This arm carries one rotor of a folding camera drone and swings 115° by hand about a vertical post. Datum: the post's axis, u along the arm, v sideways, z = 0 at the rotor bell's top.

- Post: 3.9 mm at its top, 4.1 at its foot. A shim lies below at z = -15.15, the body shell above at -7.8.
- Stop walls: v = 13.4 open, v = 1.7 folded flat along the body.
- A 3 mm ball, 4.5 mm from the axis and 10° toward +v, is pressed down with 10 to 16 N by a spring 2.9 mm across and 4.1 long.
- Motor: axis at u = 85.8, v = 11.1; 14 mm foot with three scallops in its edge at z = -10.5, three M1.6 threads on a 10 mm circle. Its bell, 19.2 across, turns down to z = -7.6.
- Blades sweep from z = 0 up.
- Landing leg: 7.2 mm square tube, 1.1 wall, top at z = -18, centred 9.9 beyond the motor. A 1.7 mm thread-forming screw, 4.2 beyond the motor, holds it from below.
- Six leads up to 0.9 mm, one from an antenna in the leg, pass to the body; a lid closes over them. Two 1.4 mm thread-forming screws at u = 34 and 54 hold the lid, the second through a 0.8 mm lamp board.
- Thrust 1.2 N, torque 11.5 mN m. 60,000 a year.

The arm has to be light, carry leads and take its load at the root. I mould it in PC-ABS as a channel with 1.1 mm walls, open below, so that it draws straight and the leads are laid in.

The bar runs from v = 1.8 to 13.3, beside the pivot and not over it, so its flat side lies along the body when folded. Its top at z = -5.8 clears the blades.

Thrust bends the root most, and the stops bear there too. The side walls grow to about 2.9 and 2.1 mm as far as u = 23, and the deck over the eye is 2 mm. The eye's bore has 0.2 mm of play on the post.

Ball and spring go in from above. A 2.8 mm lip holds the 3 mm ball, and a bonded plug closes the 3.7 mm mouth. A boss in the pod fits one scallop of the motor's foot and sets its angle. A hollow spigot reaches 8 mm into the leg and passes the antenna's lead.

The part in FreeCAD (millimetres):

```python
"""Right front arm."""

import math

import FreeCAD as App
import Part
from FreeCAD import Vector

WALL = 1.1
DRAFT = 1
RIB_DRAFT = 0.6
GAP = 0.1
GLUE = 0.08  # play on the diameter of a bonded seat
BIG, SMALL = 1.7, 1.4  # thread-forming screws
PILOT = {BIG: 1.35, SMALL: 1.1}
BOSS = {BIG: 3.8, SMALL: 3.2}
LAMP_BOARD = (13, 5.2, 0.8)


class Arm:
    """The sizes of the arm. u runs from the pivot along the arm and v away from the face that folds against the body; heights are from the bell's top."""
    z = 52.5
    reach = 85.8
    offset = 11.1
    inner = 1.8
    outer = 13.3
    top = -5.8
    root = -15
    ramp = (20, 14.4)
    step = (22, 25)
    bevel = 0.6


EYE, ELBOW, ROOT_HEIGHT = 5.7, 10.5, 7
POST = 3.9
SLEEVE = 6.9
EYE_DECK = 2
POD, POD_BOTTOM, POD_RIM, POD_FLOOR = 10, -18, -8, -10.5
BAR_BOTTOM, COVER_LOW, COVER = -16.2, -16.7, 1.1
COVER_SCREWS, CUP_DEPTH, POD_SCREW = (34, 54), 1.3, 4.2
MOTOR_CIRCLE, MOTOR_SCREWS, WIRE_HOLE = 5, (60, 180, 300), (-3.9, -5.6)
MOTOR_BASE, SCALLOP, MOTOR_PILOT = 14, (7.2, 6.8), 1  # radius and diameter of the foot's three scallops
BALL = 3
BALL_RADIUS = 4.5
BALL_AT = 10
BALL_LIP = 2.8
DETENT_PLUG = (3.6, 1)
LEG_TOP, LEG_END, FOOT = (6.3, 13.5, 3.6), (7.6, 12.2, 2.9), 3  # from the motor's axis: inner face, outer face, half width
LEG_LENGTH = Arm.z + POD_BOTTOM - FOOT
LEG_SPIGOT = 8
X, Y, Z = Vector(1, 0, 0), Vector(0, 1, 0), Vector(0, 0, 1)


def plate(points, z, inset=0.0):
    """The corners of an outline at height z through (x, y) or (x, y, corner radius), counterclockwise, drawn in by the inset."""
    corners = []
    for before, here, after in zip([points[-1], *points], points, [*points[1:], points[0]]):
        p, radius = Vector(here[0], here[1], z), here[2] if len(here) > 2 else 0
        a = (Vector(before[0], before[1], z) - p).normalize()
        b = (Vector(after[0], after[1], z) - p).normalize()
        half = a.getAngle(b) / 2
        middle = (a + b).normalize()
        if a.cross(b).z > 0:  # a hollow corner rounds as it is drawn in
            p = p - middle * (inset / math.sin(half))
            radius = inset
        else:
            p = p + middle * (inset / math.sin(half))
            radius = max(radius - inset, 0)
        if radius:
            corners.append([p + a * (radius / math.tan(half)), p + middle * (radius / math.sin(half) - radius), p + b * (radius / math.tan(half))])
        else:
            corners.append([p])
    return corners


def runs(corners):
    """The lines (two points) and arcs (three points) around an outline."""
    found = []
    for corner, following in zip(corners, [*corners[1:], corners[0]]):
        if len(corner) > 1:
            found.append(corner)
        if (corner[-1] - following[0]).Length > 1e-6:
            found.append([corner[-1], following[0]])
    return found


def wire(corners):
    return Part.Wire([Part.Arc(*run).toShape() if len(run) == 3 else Part.makeLine(*run) for run in runs(corners)])


def drafted(root, tip):
    """A solid between two outlines, with flat and conical sides."""
    faces = [Part.Face(wire(root)), Part.Face(wire(tip))]
    for low, high in zip(runs(root), runs(tip)):
        if len(low) == 3:
            arc = Part.Arc(*high).toShape()
            sweep = math.degrees(arc.LastParameter - arc.FirstParameter)
            faces.append(Part.makeLine(low[0], high[0]).revolve(arc.Curve.Center, arc.Curve.Axis, sweep))
        else:
            faces.append(Part.Face(Part.makePolygon([low[0], low[1], high[1], high[0], low[0]])))
    return Part.Solid(Part.Shell(faces))


def oblong(x0, x1, y0, y1, radius=0.0):
    return [(x0, y0, radius), (x1, y0, radius), (x1, y1, radius), (x0, y1, radius)]


def tapered(points, z0, z1, draft=DRAFT, lead=0.0):
    """The outline at z0, narrowing toward z1. The solid begins a lead past z0, which an outline with hollow corners needs."""
    slope = math.tan(math.radians(draft))
    return drafted(plate(points, z0 + math.copysign(lead, z1 - z0), lead * slope), plate(points, z1, abs(z1 - z0) * slope))


def rib(x0, x1, y0, y1, root, tip):
    return tapered(oblong(x0, x1, y0, y1), root, tip, RIB_DRAFT)


def flat(points):
    return Part.Face(Part.makePolygon([*points, points[0]]))


def across(profile, x0, x1):
    """A (y, z) profile drawn out along x."""
    return flat([Vector(x0, y, z) for y, z in profile]).extrude(X * (x1 - x0))


def along(profile, y0, y1):
    """An (x, z) profile drawn out along y."""
    return flat([Vector(x, y0, z) for x, z in profile]).extrude(Y * (y1 - y0))


def turned(profile):
    """An (x, z) profile turned about the z axis."""
    return flat([Vector(x, 0, z) for x, z in profile]).revolve(Vector(0, 0, 0), Z, 360)


def rod(x, y, z0, z1, d):
    return Part.makeCylinder(d / 2, abs(z1 - z0), Vector(x, y, min(z0, z1)))


def cone(x, y, z0, z1, d0, d1):
    return Part.makeCone(d0 / 2, d1 / 2, abs(z1 - z0), Vector(x, y, z0), Vector(0, 0, math.copysign(1, z1 - z0)))


def post(x, y, root, tip, d):
    """A drafted boss or core pin, d across at its tip."""
    return cone(x, y, root, tip, d + 2 * abs(tip - root) * math.tan(math.radians(RIB_DRAFT)), d)


def pilot(x, y, mouth, end, size):
    """The hole for a thread-forming screw, with its lead-in."""
    return post(x, y, mouth, end, PILOT[size] - 0.05).fuse(cone(x, y, mouth, mouth + math.copysign(0.35, end - mouth), PILOT[size] + 0.5, PILOT[size] - 0.1))


def polar(radius, angle):
    return radius * math.cos(math.radians(angle)), radius * math.sin(math.radians(angle))


def bend(centre, a, b, radius):
    """An arc around the centre, from direction a to direction b."""
    return [centre + a * radius, centre + (a + b).normalize() * radius, centre + b * radius]


def arm_outline(wall, z, inset):
    """The arm's corners at height z, drawn in by the inset."""
    eye, pod, inner, outer = EYE - wall, POD - wall, Arm.inner + wall, Arm.outer - wall
    elbows = [Vector(ELBOW - 0.4 * wall, inner, 0), Vector(ELBOW + 0.5 * wall, outer, 0)]
    touch = [Vector(*polar(1, math.degrees(math.atan2(p.y, p.x) + way * math.acos(eye / p.Length)))) for p, way in zip(elbows, (-1, 1))]
    hub, fillet = Vector(Arm.reach, Arm.offset, z), 2.5 + wall
    centres = [Vector(Arm.reach - math.sqrt((pod + fillet)**2 - (v - Arm.offset)**2), v, z) for v in (inner - fillet, outer + fillet)]
    toward = [(hub - centre).normalize() for centre in centres]
    eye, pod = eye - inset, pod - inset
    v = outer - inset
    return [bend(elbows[0] + Z * z, touch[0] * -1, Y, inset),
            bend(centres[0], Y, toward[0], fillet + inset),
            [hub - toward[0] * pod, hub + X * pod, hub - toward[1] * pod],
            bend(centres[1], toward[1], Y * -1, fillet + inset),
            [Vector((eye - touch[1].y * v) / touch[1].x, v, z)],
            [touch[1] * eye + Z * z, Vector(-eye, 0, z), touch[0] * eye + Z * z]]


def under_arm():
    """All that lies below the underside of root, bar and pod."""
    return along([(-40, Arm.root), (Arm.step[0], Arm.root), (Arm.step[1], BAR_BOTTOM), (Arm.reach - 16, BAR_BOTTOM), (Arm.reach - 8, POD_BOTTOM),
                  (140, POD_BOTTOM), (140, -60), (-40, -60)], -60, 60)


def arm_body(wall=0.0):
    deck = Arm.root + ROOT_HEIGHT - wall
    foot = Vector(Arm.ramp[0], Arm.inner, 0)
    line = (Vector(Arm.ramp[1], Arm.outer, 0) - foot).normalize()
    seat = MOTOR_BASE / 2 + GAP  # pilot for the motor's foot
    well = [(0, POD_FLOOR), (seat, POD_FLOOR), (seat + 0.25, POD_FLOOR + MOTOR_PILOT), (8.65, POD_FLOOR + MOTOR_PILOT), (8.7, POD_RIM), (POD + 0.2, POD_RIM), (POD + 5.2, POD_RIM + 6)]
    if wall:
        well = [(0, POD_FLOOR - wall), (POD - 0.2 + wall / 2, POD_FLOOR - wall), (POD - 0.1 + wall / 2, POD_RIM - 1.3 * wall), (POD + 5.2 + 1.5 * wall, POD_RIM + 6)]

    base = POD_BOTTOM - 0.5 - wall
    body = drafted(*[arm_outline(wall, z, (z - base) * math.tan(math.radians(DRAFT))) for z in (base + 0.3, Arm.top - wall)])

    bevel = Arm.bevel + 0.1 + 1.4 * wall
    low = Arm.top - bevel - 0.5
    body = body.cut([across([(v - way * 3, low), (v - way * 0.5, low), (v + way * (bevel + 1), Arm.top + 1), (v - way * 3, Arm.top + 1)], ELBOW, Arm.reach - 9 * (wall > 0))
                     for v, way in ((Arm.inner, 1), (Arm.outer, -1))]).removeSplitter()

    ramp = [(-45, deck), (0.25 * wall, deck), (8 + 0.25 * wall, deck + 4), (8, deck + 9), (-45, deck + 9)]
    outward = Vector(line.y, -line.x, 0)
    body = body.cut(flat([foot - line * 30 + outward * u + Z * z for u, z in ramp]).extrude(line * 60)).removeSplitter()

    pit = turned([*well, (0, POD_RIM + 6)]).rotated(Vector(0, 0, 0), Z, 100)
    return body.cut(pit.translated(Vector(Arm.reach, Arm.offset, 0))).removeSplitter()


def eye_notch():
    """Where the wires leave the eye."""
    return tapered([polar(4.4, 135), polar(45, 140), polar(45, 215), polar(4.4, 220), polar(4.2, 180)], Arm.root - 1, Arm.root + ROOT_HEIGHT - EYE_DECK - 0.2, lead=0.6)


def leg_section(sizes, inset, z):
    inner, outer, half = sizes
    return wire(plate(oblong(inner + inset, outer - inset, -half + inset, half - inset, 0.4), z))


def leg_body(inset):
    """From the motor's axis, with its top at z = 0."""
    return Part.makeLoft([leg_section(LEG_TOP, inset, 0), leg_section(LEG_END, inset, -LEG_LENGTH)], True, True)


def leg_spigot():
    """A square tube that reaches from the motor's floor down into the leg."""
    inner, half = LEG_TOP[0] + WALL + GAP, LEG_TOP[2] - WALL - GAP
    tube = leg_body(WALL + GAP).common(Part.makeBox(20, 18, LEG_SPIGOT, Vector(0, -9, -LEG_SPIGOT)))
    return tube.translated(Vector(0, 0, POD_BOTTOM)).fuse(rib(inner - 0.2, POD - 0.4, -half - 0.2, half + 0.2, POD_FLOOR - 0.3, POD_BOTTOM))


def antenna_way():
    """The spigot's bore, and the slit from it into the pod."""
    middle, mouth = (LEG_TOP[0] + LEG_TOP[1]) / 2, POD_BOTTOM - LEG_SPIGOT
    return post(middle, 0, mouth, POD_BOTTOM + 3.6, 1.8).fuse(rib(LEG_TOP[0], middle, -0.65, 0.65, mouth, POD_BOTTOM + 3.6))


def haunches():
    """Thicker side walls where the root bends most and meets its stops, and a thicker deck over the eye."""
    inner, outer, full, end = Arm.inner + WALL - GAP, Arm.outer - WALL + GAP, 23, 30
    sides = [[(0, 0), (-7, -8), (end, -8), (end, inner), (full, inner + 2.1), (ELBOW - 1.2, inner + 2.1), (5.5, 1.5)],
             [(4.5, 20), (4.5, outer - 2.6), (ELBOW + 1, outer - 1.3), (full, outer - 1.3), (end, outer), (end, 20)]]
    deck = along([(-9, 0), *((u, Arm.root + ROOT_HEIGHT - depth) for u, depth in ((-9, EYE_DECK), (5, EYE_DECK), (9.5, WALL - GAP))), (9.5, 0)], -9, 20)
    return [deck, *(tapered(side, Arm.top, Arm.root + COVER + GAP, RIB_DRAFT, lead=0.6) for side in sides)]


def ball_bore():
    """Filled from above; its lip keeps the ball in, and a plug the spring."""
    deck, (plug, thick) = Arm.root + ROOT_HEIGHT, DETENT_PLUG
    bore = [(0, Arm.root - 1), (BALL_LIP / 2, Arm.root - 1), (BALL_LIP / 2, Arm.root), (BALL / 2 + 0.03, Arm.root + 0.3), (BALL / 2 + 0.09, deck - thick),
            ((plug + GLUE) / 2, deck - thick), ((plug + GLUE) / 2 + 0.02, deck + 1), (0, deck + 1)]
    return turned(bore).translated(Vector(*polar(BALL_RADIUS, BALL_AT)))


def cover_screws():
    return [(u, (Arm.inner + Arm.outer) / 2) for u in COVER_SCREWS]


def make_right_front_arm():
    deck, under_floor, motor = Arm.root + ROOT_HEIGHT, POD_FLOOR - WALL, Vector(Arm.reach, Arm.offset, 0)
    ball, pod_screw = polar(BALL_RADIUS, BALL_AT), (Arm.reach + POD_SCREW, Arm.offset)
    boss_ends = [COVER_LOW + CUP_DEPTH + COVER + extra for extra in (0, LAMP_BOARD[2])]

    bosses = [post(0, 0, deck, Arm.root - 0.1, SLEEVE), post(*ball, deck, Arm.root - 0.1, BALL + 2.3), post(*pod_screw, POD_FLOOR, COVER_LOW + COVER, BOSS[BIG] - 0.3)]
    bosses += [post(u, v, Arm.top, end, BOSS[SMALL]) for (u, v), end in zip(cover_screws(), boss_ends)]
    room = arm_body(WALL).cut(bosses).removeSplitter()
    room = room.cut(haunches()).removeSplitter()

    # the bracket that carries the leg
    nose = LEG_TOP[1]
    bracket = tapered([(8.2, -4.9), (nose, -LEG_TOP[2], 0.8), (nose, LEG_TOP[2], 0.8), (8.2, 4.9)], POD_BOTTOM, POD_RIM - 0.3).cut(rod(0, 0, -30, 0, 2 * POD - 1.2))
    bracket = bracket.cut(along([(nose + 1, POD_BOTTOM + 2.9), (nose + 1, 0), (8.6, 0), (8.6, POD_RIM + 0.9)], -9, 9))
    bracket = bracket.cut(tapered(oblong(POD, nose + 2, -2.5, 2.5, 0.3), POD_RIM + 1, POD_BOTTOM + 4.7))

    piece = arm_body().fuse(bracket.translated(motor)).removeSplitter()
    piece = piece.cut(under_arm()).removeSplitter()
    piece = piece.cut(room).removeSplitter()
    piece = piece.fuse(rod(0, 0, deck - 0.5, deck + 2 * GAP, POST + 2.2)).removeSplitter()  # the spring holds this collar against the upper shell
    scallop = cone(*polar(SCALLOP[0], 120), POD_FLOOR - 0.2, POD_FLOOR + MOTOR_PILOT, SCALLOP[1] - 0.1, SCALLOP[1] - 0.7).common(rod(0, 0, -20, 0, MOTOR_BASE + 2))
    piece = piece.fuse(scallop.translated(motor)).removeSplitter()  # clocks the motor
    piece = piece.fuse(leg_spigot().translated(motor)).removeSplitter()
    piece = piece.cut(antenna_way().translated(motor)).removeSplitter()

    holes = [post(0, 0, Arm.root - 1, deck + 0.3, POST + 0.2).fuse(cone(0, 0, Arm.root, Arm.root + 0.3, POST + 0.7, POST + 0.2)), ball_bore(), eye_notch()]
    holes += [pilot(u, v, end, end + 4.5, SMALL) for (u, v), end in zip(cover_screws(), boss_ends)] + [pilot(*pod_screw, COVER_LOW + COVER, POD_FLOOR, BIG)]
    holes += [rod(*spot, under_floor, POD_FLOOR + MOTOR_PILOT, d).translated(motor) for spot, d in [*((polar(MOTOR_CIRCLE, a), 1.8) for a in MOTOR_SCREWS), (WIRE_HOLE, 3), ((0, 0), 3)]]
    return piece.cut(holes).removeSplitter()


result = make_right_front_arm()
Part.show(result)
```
